The panel closes a strip of a milling machine's left side, between the skirt below and the window panel above. Coolant splashes its inside.

- Datum: machine centre (x, left negative), front face (y, back), floor (z).
- Front panel: a fold at x = -1,937.5 from y = 0 to 32, with an M6 thread at y = 19, z = 620.
- Rear panel: the same kind of fold from y = 2,370 to 2,402, with an M6 thread at y = 2,389, z = 620.
- Skirt: its level top at z = 490 has M6 threads at x = -1,921, y = 300, 1,200 and 2,100.
- Window panel: stands on this one at z = 752, with screws coming down at those same x and y positions. It weighs about 70 kg with its window.
- A drip ledge runs inside from y = 80 to 2,367. Its upper leg is welded on from z = 535 to 565; below that it slopes 42.5 mm inward, and its lip hangs down to z = 487, past the bottom seam.
- Quantity: 40 a year.

The panel laps over the front and rear folds, so both corners are covered from outside, except at top and bottom. It is 2,397 mm long, from y = 5 to 2,402, and 262 mm high, but its flat ends stop 5 mm short of both seams. Coolant could leak out through these four notches, so the fitter fills them with polyurethane sealant, the upper two once the window panel stands.

At top and bottom the sheet turns 32 mm inward. These folds stiffen the long edges and form the level seams. They stop 5 mm clear of the front panel's fold and 3 mm before the rear panel, so the wall can be pushed on from the side. It goes on 10 mm high and is then lowered, because the ledge's lip hangs 3 mm below the bottom seam.

The bottom fold and both ends have 7 mm holes for M6 screws. The screws are up to 2.4 m apart, so the holes need more play than usual. The top fold is tapped M6 for the screws of the panel above.

The three screws in the bottom fold can't be driven past a closed ledge: it lies 27 mm above their heads, and its lip shuts them in. The ledge's designer is therefore asked for an 18 mm hole in its slope over each screw, at x = -1,921, y = 300, 1,200 and 2,100, closed with a rubber plug after fitting. Seen from above, the slope narrows the hole to 13 mm, which still passes the 10.5 mm heads. The top fold leaves about 220 mm over the ledge, enough for a hex key.

2.5 mm S235 gives those threads some grip. The 70 kg above is spread over the whole length and hardly matters. The sheet is laser-cut and bent, the ledge seam-welded, then both are powder coated.

The part in CadQuery (millimetres):

```python
"""Left lower wall.

X runs toward the machine's front, from its front face (X = -y of the brief).
Y runs up from z = 490, and Z outward from the wall's outer face at x = -1,940.
"""

import cadquery as cq

OPEN_CLEARANCE = {5: 6, 6: 7}  # for screws that stand far apart
REAR_WALL_Y = 2370
SHEET_T = 2.5
FOLD = 32
APRON_Z = 490
SIDE_SEAM_Z = 752
REAR_EDGE = REAR_WALL_Y + FOLD
SEAM = 19  # from a fold's outer face to its screws

FRONT_EDGE = 5
HEIGHT = SIDE_SEAM_Z - APRON_Z
BEND = 2 * SHEET_T  # outside radius of the folds
FOLD_START, FOLD_END = FRONT_EDGE + FOLD, REAR_EDGE - FOLD - 3
SCREW_D = 6

# The sheet with its two long folds
wall = (
    cq.Workplane("XY", origin=(-FOLD_END, 0, -FOLD))
    .box(FOLD_END - FOLD_START, HEIGHT, FOLD, centered=False)
    .edges("|X and >Z")
    .fillet(BEND)
)
inside = (
    cq.Workplane("XY", origin=(-FOLD_END, SHEET_T, -FOLD))
    .box(FOLD_END - FOLD_START, HEIGHT - 2 * SHEET_T, FOLD - SHEET_T, centered=False)
    .edges("|X and >Z")
    .fillet(BEND - SHEET_T)
)
wall = wall.cut(inside)

# The flat ends, bare of folds; sealant fills the notches above and below them
for start, end in ((FRONT_EDGE, FOLD_START), (FOLD_END, REAR_EDGE)):
    wall = wall.union(
        cq.Workplane("XY", origin=(-end, BEND, -SHEET_T))
        .box(end - start, HEIGHT - 2 * BEND, SHEET_T, centered=False)
    )

# Screw holes through the sheet
wall_holes = (
    cq.Workplane("XY")
    .pushPoints([(-y, 620 - APRON_Z) for y in (SEAM, REAR_WALL_Y + SEAM)])
    .circle(OPEN_CLEARANCE[SCREW_D] / 2)
    .extrude(-SHEET_T)
)

# Clearance holes in the lower fold, tapped holes in the upper one
seam_spots = [(-y, -SEAM) for y in (300, 1200, 2100)]  # the ledge needs its access holes over these
lower_holes = (
    cq.Workplane("XZ")
    .pushPoints(seam_spots)
    .circle(OPEN_CLEARANCE[SCREW_D] / 2)
    .extrude(-SHEET_T)
)
upper_holes = (
    cq.Workplane("XZ", origin=(0, HEIGHT, 0))
    .pushPoints(seam_spots)
    .circle(SCREW_D / 2)
    .extrude(SHEET_T)
)

result = wall.cut(wall_holes).cut(lower_holes).cut(upper_holes)
```
